In a gearless wind generator a resin stator stands still inside the turning rotor. One part must hold it on the nose of a fixed shaft. z runs upwind from the stator's front face; angles start at one shaft key.

- Shaft: 50 mm seat between a sleeve at z 21 and a lock nut at z 81; keys 14 mm wide, 3.5 mm proud and 42 mm long on their flats, at 0° and 180°.
- Stator: nine M8 screws on 312 mm, the first at 10°; magnets pass 2 mm from its faces.
- Turning parts: disc with 339 mm bore, z 22 to 37; 118 mm hub, up to z 17.
- Three live terminals, 16 mm high, at radius 125 mm and at 0°, 20° and 40°; their 10 mm lead bundle leaves forward and is clipped to this part with an M5 screw.
- Cooling air from the stator's bore must reach its front face.
- Rain dome, 336 mm inside: six radial M6 screws at z 49.
- Braking torque: 800 N m.
- Damp outdoor air; 300 a year.

A wheel suits this: a boss on the shaft, a web in front of the terminals and a rim back to the stator. Turned from solid, about three quarters of the metal would become chips, so it is sand cast in ductile iron. The cast inner walls have 2° of draft.

The 335 mm rim passes the turning disc with 2 mm to spare. At the web it is 10 mm thick, with nine 26 mm pads inside for the M8 threads. Its back face and outside, the bore and both ends of the boss are machined, since a tilted or misplaced stator would touch the magnets, and the dome leaves the rim only half a millimetre all round. The iron is painted against the damp, save in the bore and on the faces that seat.

At 25 mm radius the brake puts 800 / (2 x 0.025) = 16 kN on each key, or 16,000 / (3.5 x 42) = 109 MPa on the keyway. A single key would double that.

The 12 mm web has six 56 mm windows, and the leads leave through one of them. Nine 18 mm holes through the rim, between the screws, pass the air on to the stator's face. The dome's screws enter the web's edge.

The part in CadQuery (millimetres):

```python
"""Stator carrier. Here z starts at the back of the generator's rear disc, so the stator's front face lies at z 64."""

import math

import cadquery as cq

PLATE_T = 20
MAGNET_T = 20
AIR_GAP = 2
COILS = 18
STATOR_T = 22
STATOR_SCREWS = 9
STATOR_PCD = 312
STATOR_THREAD = 22
DOME_THREAD = 16
FRONT_BEARING = (50, 90, 21.75, 20, 17)
KEY_W = 14
KEY_H = 9
KEY_SUNK = 5.5
BOSS_BACK, BOSS_FRONT, BOSS_D, WEB_Z, WEB_T, CARRIER_D, CARRIER_WALL, CARRIER_PAD_D = 85, 145, 90, 107, 12, 335, 10, 26
WINDOWS = 6
WINDOW_R = 100
WINDOW_D = 56
RIM_VENT_D, RIM_VENT_Z = 18, 76  # they lead the cooling air on to the stator's front face
WEB_CLIP_R, WEB_CLIP_ANGLE = 100, -15  # the clip for the stator's leads, on a spoke beside their window
DOME_SCREWS = 6
DOME_SCREW_Z = 113
LOOM_D = 10
CLIP = {LOOM_D: (5, 12, 0.8, 1.5, 13)}  # screw, band's width and thickness, lining, cable to screw
STATOR_Z = PLATE_T + MAGNET_T + AIR_GAP
STATOR_FRONT = STATOR_Z + STATOR_T
KEYWAY_DEPTH = KEY_H - KEY_SUNK + 0.3


def polar(radius, angle):
    """A point in the XY plane, its angle in degrees."""
    return cq.Vector(radius * math.cos(math.radians(angle)), radius * math.sin(math.radians(angle)), 0)


def ring(points):
    """A round piece about z, from half its section as (radius, z)."""
    return cq.Workplane("XZ").polyline(points).close().revolve(360, (0, 0, 0), (0, 1, 0))


def around(shape, count, radius, z=0, start=0):
    """Copies of a shape spaced evenly about z, each with its x outward."""
    return (
        cq.Workplane("XY", origin=(0, 0, z))
        .polarArray(radius, start, 360, count)
        .eachpoint(lambda place: shape.moved(place))
    )


def radial_holes(count, diameter, depth, z, start=0):
    """Holes into the rim, spaced evenly about z."""
    hole = cq.Workplane("YZ").circle(diameter / 2).extrude(depth, both=True).val()
    return around(hole, count, CARRIER_D / 2, z, start)


def hollow_section(z, corner=10, draft=2):
    """The hollow's outline at a height, inside the rim and round the pads."""
    grow = (WEB_Z - z) * math.tan(math.radians(draft))
    wall, pad = CARRIER_D / 2 - CARRIER_WALL, CARRIER_PAD_D / 2
    pad_r, corner_r, reach = STATOR_PCD / 2, wall - corner, pad + corner
    turn = math.degrees(math.acos((pad_r**2 + corner_r**2 - reach**2) / (2 * pad_r * corner_r)))
    step, first = 360 / STATOR_SCREWS, 180 / COILS

    start = polar(wall + grow, first - step + turn)
    section = cq.Workplane("XY", origin=(0, 0, z)).moveTo(start.x, start.y)
    for k in range(STATOR_SCREWS):
        angle = first + k * step
        centre = polar(pad_r, angle)
        enter, leave = [
            centre + (polar(corner_r, angle + side * turn) - centre) * ((pad - grow) / reach)
            for side in (-1, 1)
        ]
        section = (
            section.threePointArc(
                polar(wall + grow, angle - step / 2).toTuple()[:2],
                polar(wall + grow, angle - turn).toTuple()[:2],
            )
            .tangentArcPoint(enter.toTuple()[:2], relative=False)
            .tangentArcPoint(leave.toTuple()[:2], relative=False)
            .tangentArcPoint(polar(wall + grow, angle + turn).toTuple()[:2], relative=False)
        )
    return section.close().val()


def carrier_wheel():
    """Boss, web and rim, with a pad inside the rim for each stator screw; the faces that stay as cast have draft."""
    bore, boss, rim, back, top = FRONT_BEARING[0] / 2, BOSS_D / 2, CARRIER_D / 2, STATOR_FRONT, WEB_Z + WEB_T
    hollow = (
        cq.Workplane(obj=cq.Solid.makeLoft([hollow_section(back), hollow_section(WEB_Z)], True))
        .faces(">Z")
        .edges()
        .fillet(5)
    )
    window = cq.Solid.makeCone(WINDOW_D / 2 + 0.5, WINDOW_D / 2, WEB_T)
    return (
        ring([(bore, back), (rim, back), (rim, top), (bore, top)])
        .cut(hollow)
        .union(ring([(bore, BOSS_BACK), (boss - 1, BOSS_BACK), (boss, WEB_Z), (boss, top), (boss - 1, BOSS_FRONT), (bore, BOSS_FRONT)]))
        .edges()
        .filter(lambda edge: edge.geomType() == "CIRCLE" and abs(edge.radius() - boss) < 0.01)
        .fillet(8)
        .cut(around(window, WINDOWS, WINDOW_R, WEB_Z, 360 / COILS))
    )


keyway = cq.Workplane("XY").box(FRONT_BEARING[0] + 2 * KEYWAY_DEPTH, KEY_W, BOSS_FRONT, centered=(True, True, False))
stator_holes = (
    cq.Workplane("XY", origin=(0, 0, STATOR_FRONT))
    .polarArray(STATOR_PCD / 2, 180 / COILS, 360, STATOR_SCREWS)
    .circle(8 / 2)  # M8
    .extrude(STATOR_THREAD)
)
dome_holes = radial_holes(DOME_SCREWS, 6, DOME_THREAD, DOME_SCREW_Z)  # M6
rim_vents = radial_holes(STATOR_SCREWS, RIM_VENT_D, 2 * CARRIER_WALL, RIM_VENT_Z, 180 / COILS + 180 / STATOR_SCREWS)
web_clip_hole = (
    cq.Workplane("XY")
    .center(WEB_CLIP_R + CLIP[LOOM_D][-1], 0)
    .circle(5 / 2)  # M5
    .extrude(BOSS_FRONT)
    .rotate((0, 0, 0), (0, 0, 1), WEB_CLIP_ANGLE)
)

result = (
    carrier_wheel()
    .cut(keyway)
    .cut(stator_holes)
    .cut(dome_holes)
    .cut(rim_vents)
    .cut(web_clip_hole)
)
```
